- Passes torque from a shaft's hub to two pins that drive a rope reel, and backs three springs that push a drag plate toward the reel.
- Datum: the shaft's axis; angles from one radius.
- Hub: 36 mm diameter steel.
- Drive pins: 12 mm steel, at radius 48 mm, at 108° and 252°. The reel takes their push 44 mm out from this piece's face.
- Guide sleeves: three of 12 mm diameter, at radius 48 mm, at 60°, 180° and 300°. They slide through freely, and a 16 mm washer on the back of each must stop against this piece.
- Each spring sits round a sleeve: 17 mm outside, 14.2 mm inside, 45 N.
- Other parts come within 114 mm of the axis.
- Torque: 40 N m when the rope snags.
- Open to weather; 150 a year.

Everything here meets one flat plate, so I cut it by laser from 5 mm S235 and weld the hub and pins into it.

At 40 N m each pin takes 40 / (2 × 0.048) = 417 N, which bears on the 5 mm plate at 7 MPa. The reel takes that push 44 mm out, so each pin also tips with 417 × 0.044 = 18.3 N m. This bends the plate round the pin at about 3 × 18 300 / (π × 6 × 5²) = 117 MPa, half of S235's 235 MPa yield, and loads a 4 mm fillet all round the pin at 58 MPa. The hub's weld carries 2.2 kN round a 113 mm circle, about 4 MPa. The bore is 36.2 mm and the pin holes 12.2 mm: close enough to hold the parts true while they are welded.

The three sleeve holes are 13 mm. That leaves 0.5 mm all round for sliding under a coat of powder, yet it is smaller than both the spring's 14.2 mm inside and the 16 mm washer, so the plate seats one and stops the other without extra parts.

The outside diameter is 218 mm, 5 mm clear of its neighbours. Between a pin and the nearest sleeve 26 mm of plate remains.

CAD program (CadQuery, mm):

```python
"""Drive disc."""

from math import cos, radians, sin
import cadquery as cq

PLATE = 5
DISC_D = 218
DISC_HUB_D = 36
DRIVE_R = 48
DRIVE_PIN = (12, 61)
DRAG_ANGLES = (60, 180, 300)
REEL_SPOKES = 5
TIE_SLEEVE = (12, 1.5)


def polar(radius, angle):
    return radius * cos(radians(angle)), radius * sin(radians(angle))


DRIVE_POINTS = [polar(DRIVE_R, 360 * (k + 0.5) / REEL_SPOKES) for k in range(REEL_SPOKES)]
DISC_PINS = [DRIVE_POINTS[1], DRIVE_POINTS[3]]
DRAG_POINTS = [polar(DRIVE_R, angle) for angle in DRAG_ANGLES]

disc = (
    cq.Workplane("XY")
    .circle(DISC_D / 2)
    .circle(DISC_HUB_D / 2 + 0.1)
    .pushPoints(DISC_PINS)
    .circle(DRIVE_PIN[0] / 2 + 0.1)
    .pushPoints(DRAG_POINTS)
    .circle(TIE_SLEEVE[0] / 2 + 0.5)
    .extrude(PLATE)
)

result = disc
```
